Under the head of each pivot bolt in a jointed arm, a ring has to spread the bolt's pull over a die-cast aluminium hub and frame the head neatly. The bolt pulls with up to 3.5 kN. Its head is 15.5 mm across with a rim 0.8 mm thick, and its knurled neck, 9.06 mm across and 7 mm long, must still enter the hub by at least 5 mm. The hub's face is flat over 32 mm and has a 9 mm hole. At the elbow the face also has a 3.2 mm oil hole, centred 13.5 mm from the bolt's axis, which the ring must leave open. There are three joints in each arm, so 9,000 rings are needed a year, for indoor use where hands touch them.

The neck leaves at most 2 mm for the ring's floor. I use 1.5 mm, so 5.5 mm of knurl grips the hub.

An outer diameter of 22 mm gives about 310 mm² on the aluminium, against 125 mm² under the bare head; 3.5 kN then averages 11 MPa. The ring's edge stays 0.9 mm clear of the elbow's oil hole. The 9.3 mm bore clears the knurl. A recess 16 mm wide and 1 mm deep takes the head's 0.8 mm rim below the ring's edge, so only the dome shows.

The ring is turned from free-cutting steel 11SMnPb30, tumbled and blackened, with a 0.6 mm chamfer on the outer edge.

CAD program (FreeCAD, mm):

```python
"""Cap ring."""

import FreeCAD as App
import Part
from FreeCAD import Vector

BOLT_HEAD = 15.5
RIB_D = 9
CAP_D, CAP_T, CAP_FLOOR = 22, 2.5, 1.5

cap = Part.makeCylinder(CAP_D / 2, CAP_T)
top_edges = [e for e in cap.Edges if all(v.Z > CAP_T - 0.01 for v in e.Vertexes)]
cap = cap.makeChamfer(0.6, top_edges)

hole = Part.makeCylinder((RIB_D + 0.3) / 2, CAP_T)
counterbore = Part.makeCylinder(
    (BOLT_HEAD + 0.5) / 2, CAP_T - CAP_FLOOR, Vector(0, 0, CAP_FLOOR)
)

result = cap.cut(hole).cut(counterbore)
Part.show(result)
```
